A thermal camera looks out of a round housing through a germanium window, 52 mm across and 3 mm thick. This part holds the window, closes the housing against water jets, and fills a port in the faceplate ahead. The datum is the housing's mouth. Behind it, the housing is bored 61 mm for 3 mm, then threaded M60 × 1 down to 13 mm; outside it is 66 mm across. The faceplate lies from 12 to 16 mm ahead and has a 60 mm hole. The lens's clear face is 34 mm wide, 7 mm behind the mouth, and sees up to 26° off its axis; its rim, 44 mm across, comes to 4 mm behind the mouth. The part must unscrew by hand for access to the camera. 20 yearly.

The view comes first. The rays leaving the lens's edge at 26° are just under 46 mm across at 5 mm ahead of the mouth and just over 56 mm at 16 mm, so the opening is a cone from 46 to 57 mm and cuts nothing off.

The window drops in from behind into a 53 mm bore and is glued against a lip of 46 mm, which overlaps it by 3 mm all round. A jet from outside pushes the germanium away from this lip, so the glue has to hold it; the lens stays 4 mm clear of it.

An M60 × 1 plug, 9 mm long, screws into the housing. Between thread and flange a 58 mm groove takes an O-ring of 2 mm cord, squeezed to 1.5 in the 61 mm bore. The flange is 66 mm across, like the housing, and gives a hand its grip once the faceplate is off. Ahead of it a 59.6 mm rim ends flush with the faceplate and clears its hole by 0.2 mm all round. The flange ends at 11.5 mm, 0.5 mm short of the plate: at 12 mm it would lie right at the plate's back, and one turned slightly long would push the plate forward. Turned from 6061, anodised black against glare.

The part in CadQuery (millimetres):

```python
"""Thermal bezel."""

import cadquery as cq

LEAD_IN = 0.5
BULKHEAD_Z = 95
FACE_Z = 214
FACE_T = 4
IR_PORT = 60
POD_D = 66
POD_L = 107
POD_THREAD = 60
BEZEL_T = FACE_Z - BULKHEAD_Z - POD_L
FLANGE_END = BEZEL_T - 0.5  # clear of the faceplate's back
IR_WINDOW = (52, 3, 0)
C = LEAD_IN
BEZEL_PLUG = [
    (POD_THREAD / 2 - C, -12),
    (POD_THREAD / 2, -12 + C),
    (POD_THREAD / 2, -3),
    (POD_THREAD / 2 - 1, -3),
    (POD_THREAD / 2 - 1, 0),
    (POD_D / 2 - C, 0),
    (POD_D / 2, C),
    (POD_D / 2, FLANGE_END - C),
    (POD_D / 2 - C, FLANGE_END),
]
BEZEL_FRONT = BEZEL_T + FACE_T
IR_BEZEL_OUTLINE = [
    *BEZEL_PLUG,
    ((IR_PORT - 0.4) / 2, FLANGE_END),
    ((IR_PORT - 0.4) / 2, BEZEL_FRONT),
    (57 / 2, BEZEL_FRONT),
    (46 / 2, 5),
    (46 / 2, sum(IR_WINDOW[1:])),
    ((IR_WINDOW[0] + 1) / 2, sum(IR_WINDOW[1:])),
    ((IR_WINDOW[0] + 1) / 2, -12),
]

result = (
    cq.Workplane("XZ")
    .polyline(IR_BEZEL_OUTLINE)
    .close()
    .revolve(360, (0, 0, 0), (0, 1, 0))
)
```
